A servo's last gear and its output shaft deliver 0.74 N m to a horn, over 60° each way, while the pushrod pulls 49 N sideways at the tip. Heights are from the lower face: a bearing of 10 mm outside diameter on a fixed spigot fills 0 to 2.5 mm, another of 6 mm bore sits at 9.8 to 12.3, and the horn needs a standard 25-tooth, 6 mm nominal spline from 13.8 to 17.8 with an M3 screw. The driving pinion, 12 teeth, module 0.5, shift +0.3, stands 11 mm away with teeth at 3.0 to 7.4, for a ratio of 32:12, and carries a 15 mm wheel at 7.4 to 9.4 whose teeth pass 3.5 mm from the shaft's axis; a sensor's sprung blade, 3 x 1.56 mm, rises on the axis from 3.8 to 5.9, its 3 mm side in line with the pinion at mid-travel; a fixed recess 2.2 mm wide at radius 5.7, centred opposite the pinion and open from 7.3 to 9.9, must limit travel to 70° each way, and a 0.7 mm cord seals the shaft above the upper bearing in a 6.3 mm hole. Quantity: 1,500 a year.

Gear and shaft are one piece of 16MnCr5, so no joint can work loose between pinion and horn. It is turned, the spline rolled, the 32 teeth hobbed, then case hardened and ground.

The lower bearing presses into a 12 mm hub, which leaves 1 mm of wall. The upper slides on a 5.995 mm journal against a 6.6 mm shoulder. The teeth are 4 mm wide: 93/(4 x 0.5 x 0.25) = 186 N/mm² at stall.

The weakest shaft section is the 5.1 mm seal groove, hollow inside for the M3 thread. It sees about 32 N/mm² in torsion and 23 in bending. The same groove lets the spline roll run out.

A 1.5 mm slot pinches the 1.56 mm blade, so the sensor has no play. A 2 mm hole at radius 5.7 takes a spring pin as the stop; the pin makes up for what hardening moves.

The part in FreeCAD (millimetres):

```python
"""Output gear. Its lower face lies on z = 0; names that end in _Z are heights above the servo's base, 24.4 lower."""

import math
import FreeCAD as App
import Part
from FreeCAD import Vector

EDGE = 0.3  # chamfer on the edges that show
LEAD_IN = 0.2  # chamfer on seats and lips
PRESSURE_ANGLE = 20
BACKLASH = {0.3: 0.02, 0.4: 0.015, 0.5: 0.012}  # of each gear, by its module; with the play of the servo's other gears on their pins, the output loses 0.5 degrees
OUTPUT_WHEEL = (0.5, 32, -0.3)
CEILING_Z = 34.3
STOP_R = 5.7
BEARING_BORE, BEARING_D, BEARING_W, BEARING_RELIEF_D = 6, 10, 2.5, 8.4
LIGHT_PRESS = 0.005
SLIP = 0.005
STOP_PIN_D = 2
TOOTH_EDGE = 0.1
OUTPUT_Z, OUTPUT_HUB_D, OUTPUT_HUB_H, OUTPUT_T = 24.4, 12, 3, 4
SHOULDER_D, OUTPUT_PLAY = 6.6, 0.1  # the end play lies above the upper bearing
SHOULDER_Z = CEILING_Z - OUTPUT_PLAY
JOURNAL_D, LOWER_SEAT_D = BEARING_BORE - SLIP, BEARING_D - LIGHT_PRESS  # g5 and M7: the upper bearing slides on after the gears
NECK_D = 5.1
NECK_Z = 36.9
SPLINE_TEETH, SPLINE_D, SPLINE_ROOT = 25, 5.9, 5.43  # standard 25T servo spline, 6 mm nominal
SPLINE_VEE, SPLINE_FLAT = 90, 0.12  # rolled, with straight flanks and a flat root: tooth and gap are equal at mid depth
SPLINE_L, TIP_Z = 4, 42.2
HORN_THREAD, HORN_TAP_DRILL, HORN_TAP_L, HORN_DRILL_L = 3, 2.5, 6, 7.5  # M3 for the horn screw
HOLLOW_H = BEARING_W + 1.5  # lightens the gear, and lets the bearing's shoulder touch one ring only
SLOT_L, SLOT_W, SLOT_H, SLOT_EDGE = 4.2, 1.5, 2.1, 0.4  # drives the potentiometer
STOP_PIN_SEAT = 2.4  # drilled: the spring pin takes up what hardening moves
OUTPUT_FACE_Z = OUTPUT_Z + OUTPUT_HUB_H + OUTPUT_T
UP = Vector(0, 0, 1)


def polar(radius, angle):
    return Vector(radius * math.cos(math.radians(angle)), radius * math.sin(math.radians(angle)), 0)


def tip_d(gear):
    module, teeth, shift = gear
    return module * (teeth + 2 + 2 * shift)


def root_d(gear):
    module, teeth, shift = gear
    return module * (teeth - 2.5 + 2 * shift)


def half_tooth(gear, radius):
    """Half the angle that an involute tooth takes at that radius."""
    module, teeth, shift = gear
    alpha = math.radians(PRESSURE_ANGLE)
    base = module * teeth / 2 * math.cos(alpha)
    local = math.acos(min(base / radius, 1))
    thickness = module * (math.pi / 2 + 2 * shift * math.tan(alpha)) - BACKLASH[module]
    return math.degrees(thickness / (module * teeth) + math.tan(alpha) - alpha - math.tan(local) + local)


def toothed(gear, outer):
    """The outline of a spur gear with rounded roots; a tooth lies on +x."""
    module, teeth, _ = gear
    low, high = root_d(gear) / 2, outer / 2
    foot = low + module / 4
    flank = [(r, half_tooth(gear, r)) for r in (foot, (foot + high) / 2, high)]
    edges = []
    for k in range(teeth):
        at, pitch = k * 360 / teeth, 360 / teeth
        rising = [polar(r, at - half) for r, half in flank]
        falling = [polar(r, at + half) for r, half in reversed(flank)]
        for points in (
            rising,
            (rising[-1], polar(high, at), falling[0]),
            falling,
            (falling[-1], polar(low, at + pitch / 2), polar(foot, at + pitch - flank[0][1])),
        ):
            edges.append(Part.Arc(*points).toShape())
    return Part.Face(Part.Wire(edges))


def turned(profile):
    """A round piece, from the (diameter, height) corners of its half section."""
    points = [Vector(d / 2, 0, z) for d, z in profile]
    section = Part.Face(Part.makePolygon(points + points[:1]))
    return section.revolve(Vector(0, 0, 0), UP, 360)


def seat(d, depth, way=1):
    """Profile of a flat-bottomed seat with a lead-in, from its mouth at height 0."""
    return [(0, 0), (d + 2 * LEAD_IN, 0), (d, way * LEAD_IN), (d, way * depth), (0, way * depth)]


def blank(d, length, bore=0.0):
    """Profile of a plain gear blank with broken tooth ends."""
    return [(bore, 0), (d - 2 * TOOTH_EDGE, 0), (d, TOOTH_EDGE), (d, length - TOOTH_EDGE), (d - 2 * TOOTH_EDGE, length), (bore, length)]


def tooth_gaps(gear, length):
    """What the hob takes from a blank."""
    outer = tip_d(gear) + TOOTH_EDGE / 2
    teeth = toothed(gear, outer).extrude(UP * length)
    return Part.makeCylinder(outer, length).cut(teeth)


def spline_grooves():
    """The V grooves of the horn spline, each drawn on a little past the teeth's tips."""
    root, rim = SPLINE_ROOT / 2, SPLINE_D / 2 + TOOTH_EDGE / 2
    mouth = SPLINE_FLAT / 2 + (rim - root) * math.tan(math.radians(SPLINE_VEE / 2))
    corners = [(root, -SPLINE_FLAT / 2), (rim, -mouth), (rim, mouth), (root, SPLINE_FLAT / 2)]
    points = [Vector(x, y, 0) for x, y in corners]
    groove = Part.Face(Part.makePolygon(points + points[:1])).extrude(UP * SPLINE_L)
    return [groove.rotated(Vector(0, 0, 0), UP, k * 360 / SPLINE_TEETH) for k in range(SPLINE_TEETH)]


def output_profile():
    """The outside of the output gear, from the hub's face to the spline's tip."""
    wheel = tip_d(OUTPUT_WHEEL)
    face, shoulder, neck, tip = (z - OUTPUT_Z for z in (OUTPUT_FACE_Z, SHOULDER_Z, NECK_Z, TIP_Z))
    return [
        (OUTPUT_HUB_D - 2 * TOOTH_EDGE, 0), (OUTPUT_HUB_D, TOOTH_EDGE), (OUTPUT_HUB_D, OUTPUT_HUB_H),
        *[(d, OUTPUT_HUB_H + z) for d, z in blank(wheel, OUTPUT_T)[1:5]],
        (SHOULDER_D + 2 * EDGE, face), (SHOULDER_D, face + EDGE), (SHOULDER_D, shoulder), (JOURNAL_D, shoulder),
        (JOURNAL_D, neck - LEAD_IN), (JOURNAL_D - 2 * LEAD_IN, neck), (NECK_D, neck), (NECK_D, tip - SPLINE_L), (SPLINE_D, tip - SPLINE_L), (SPLINE_D, tip - EDGE), (SPLINE_D - 2 * EDGE, tip),
    ]


def slot(length, width):
    """A slot along x with round ends, centred on the origin."""
    x, y = (length - width) / 2, width / 2
    return Part.Face(Part.Wire([
        Part.LineSegment(Vector(-x, -y, 0), Vector(x, -y, 0)).toShape(),
        Part.Arc(Vector(x, -y, 0), Vector(length / 2, 0, 0), Vector(x, y, 0)).toShape(),
        Part.LineSegment(Vector(x, y, 0), Vector(-x, y, 0)).toShape(),
        Part.Arc(Vector(-x, y, 0), Vector(-length / 2, 0, 0), Vector(-x, -y, 0)).toShape(),
    ]))


tip, face = TIP_Z - OUTPUT_Z, OUTPUT_FACE_Z - OUTPUT_Z
gear = turned([(0, 0), *output_profile(), (0, tip)])
# Turn the seam into a tooth gap that lies over a spline groove, so that it splits no tooth
gear = gear.rotated(Vector(0, 0, 0), UP, 2.5 * 360 / OUTPUT_WHEEL[1])
gear = gear.cut(tooth_gaps(OUTPUT_WHEEL, OUTPUT_T).translated(UP * OUTPUT_HUB_H))
gear = gear.cut([groove.translated(UP * (tip - SPLINE_L)) for groove in spline_grooves()])

# Seat of the lower bearing and slot for the potentiometer's blade
gear = gear.cut(turned(seat(LOWER_SEAT_D, BEARING_W)))
gear = gear.cut(Part.makeCylinder(BEARING_RELIEF_D / 2, HOLLOW_H))
gear = gear.cut(slot(SLOT_L, SLOT_W).extrude(UP * SLOT_H).translated(UP * HOLLOW_H))
slot_mouth = [e for e in gear.Edges if abs(e.CenterOfMass.z - HOLLOW_H) < 1e-4 and e.Length < SLOT_L]
gear = gear.makeChamfer(SLOT_EDGE, slot_mouth)

gear = gear.cut(turned(seat(HORN_THREAD, HORN_TAP_L, -1)).translated(UP * tip))
gear = gear.cut(Part.makeCylinder(HORN_TAP_DRILL / 2, HORN_DRILL_L, Vector(0, 0, tip - HORN_DRILL_L)))
gear = gear.cut(Part.makeCylinder(STOP_PIN_D / 2, STOP_PIN_SEAT, Vector(-STOP_R, 0, face - STOP_PIN_SEAT)))

result = gear
Part.show(result)
```
